Debris is emptied from this filter basket by hand, so its cover must press on and come off with a fingertip. The basket's rim is 208 x 72 mm outside, with 4 mm corners and 2 mm walls. In the middle of each short wall is a barb, 10 mm wide, that stands out 1.4 mm and has its catching face 9 mm below the rim. When the basket is in the robot, a lid closes 34.7 mm above the rim, and nothing else stops the basket from floating off its seat. Trapped air has to get out through the top, but grit must not; 180 micron mesh is available in 59 x 60 mm sheets. It is used in chlorinated water. Make 20,000 a year.

The lid overhead can hold the basket down if something reaches up to it. So the pull-grip in the middle of the cover is 34 mm high and stops 0.7 mm under the lid. It lifts the cover, and it keeps the basket on its seat.

The cover is a 2 mm polypropylene plate with a collar that drops 6 mm inside the rim. Two windows, 53 x 52 mm, take the mesh sheets, which are welded on over their edges and let the air out.

At each end hangs a latch, 20 mm wide and 1.5 mm thick, with an eye for the barb. To pass the barb it bends 1.15 mm at 9 mm from its root, a strain of 1.5 x 1.5 x 1.15 / 9² = 3%, which polypropylene stands many times. Below the eye the latch flares outward, so a fingertip gets under it. Two slides in the mould form the eyes.

The model, in FreeCAD:

```python
"""Basket cover."""

import math
import FreeCAD as App
import Part
from FreeCAD import Vector

DRAFT = 1.0
PIN_DRAFT = 0.6  # ribs, bosses and bores
BASKET_X = 104
BASKET_Y0 = 71
BASKET_Y1 = 143
BASKET_WALL = 2
WINDOW_Z0 = 12
WINDOW_Z1 = 65
KEY_X = 112
SIDES = (0, 180)  # the cover's two ends are alike


def slope(angle):
    return math.tan(math.radians(angle))


def outline(x, y, radius, z):
    """A closed rectangle at height z, reaching x and y from the centre, with rounded corners."""
    if not radius:
        return Part.makePolygon([Vector(x, -y, z), Vector(x, y, z), Vector(-x, y, z), Vector(-x, -y, z), Vector(x, -y, z)])
    cx, cy = x - radius, y - radius
    bends = []
    for px, py, start in [(cx, -cy, -90), (cx, cy, 0), (-cx, cy, 90), (-cx, -cy, 180)]:
        angles = [math.radians(start + turn) for turn in (0, 45, 90)]
        bends.append([Vector(px + radius * math.cos(a), py + radius * math.sin(a), z) for a in angles])
    edges = []
    for bend, following in zip(bends, bends[1:] + bends[:1]):
        edges.append(Part.Arc(*bend).toShape())
        edges.append(Part.LineSegment(bend[2], following[0]).toShape())
    return Part.Wire(edges)


def drafted(x, y, radius, start, end, angle=DRAFT, inset=0.0):
    """The outline drawn from start to end, narrowing by the angle."""
    wires = []
    for z, inward in [(start, inset), (end, inset + abs(end - start) * slope(angle))]:
        wires.append(outline(x - inward, y - inward, max(radius - inward, 0.4) if radius else 0, z))
    return Part.makeLoft(wires, True, True)


def both_ways(shape):
    return [shape.rotated(Vector(0, 0, 0), Vector(0, 0, 1), turn) for turn in SIDES]


def prism(points, width):
    """The outline through points (x, z), as wide as given along y and centred there."""
    corners = [Vector(x, -width / 2, z) for x, z in points]
    return Part.Face(Part.makePolygon(corners + corners[:1])).extrude(Vector(0, width, 0))


BASKET_HALF = (BASKET_Y1 - BASKET_Y0) / 2
LATCH_W = 20
LATCH_Z = -9
BREATHING_X = 60  # two windows of mesh in the cover let the air out
GRIP_H = 34  # 0.7 under the shut lid, which keeps the basket from floating off its seat


def latch_face(out):
    """A latch's inner face as (x, z), or what lies so far outside it; its end flares for a fingertip."""
    return [(BASKET_X + 0.15 + out, 0), (BASKET_X + 0.35 + out, -16 + out * 0.3), (BASKET_X + 3.8 + out * 0.85, -22 + out * 0.5)]


def latch_eye(end):
    start = BASKET_X - 0.5
    return Part.makeBox(end - start, LATCH_W / 2 + 1, 5.7, Vector(start, -LATCH_W / 4 - 0.5, LATCH_Z - 0.2))


def make_basket_cover():
    """It is pressed on; a fingertip under each latch, with about 8 N, frees it."""
    plate = drafted(BASKET_X, BASKET_HALF, 4, 0, BASKET_WALL, DRAFT)
    rim = drafted(BASKET_X, BASKET_HALF, 4, 0.5, -6, 3, BASKET_WALL + 0.15)
    rim = rim.cut(drafted(BASKET_X, BASKET_HALF, 4, -7, 0, 1, BASKET_WALL + 1.7))

    latch = [(BASKET_X - 1, 0), *latch_face(0), *reversed(latch_face(1.5)), (BASKET_X + 1.6, BASKET_WALL - 0.8), (BASKET_X + 0.8, BASKET_WALL), (BASKET_X - 1, BASKET_WALL)]
    latches = both_ways(prism(latch, LATCH_W).cut(latch_eye(KEY_X)))

    grip = prism([(21, 1), (19, GRIP_H), (-19, GRIP_H), (-21, 1)], 4)
    top_ends = [e for e in grip.Edges if e.BoundBox.ZMin > GRIP_H - 0.1 and abs(e.CenterOfMass.x) > 18]
    grip = grip.makeFillet(6, top_ends)
    grip = grip.common(drafted(30, 1.3, 0, 0, GRIP_H + 1, PIN_DRAFT))

    cover = plate.multiFuse([rim, *latches, grip]).removeSplitter()

    across, along = BASKET_HALF - 10, (WINDOW_Z1 - WINDOW_Z0) / 2
    window = Part.Face(outline(along, across, 3, -1)).extrude(Vector(0, 0, 4))
    for opening in both_ways(window.translated(Vector(BREATHING_X, 0, 0))):
        cover = cover.cut(opening)
    return cover


result = make_basket_cover()
Part.show(result)
```
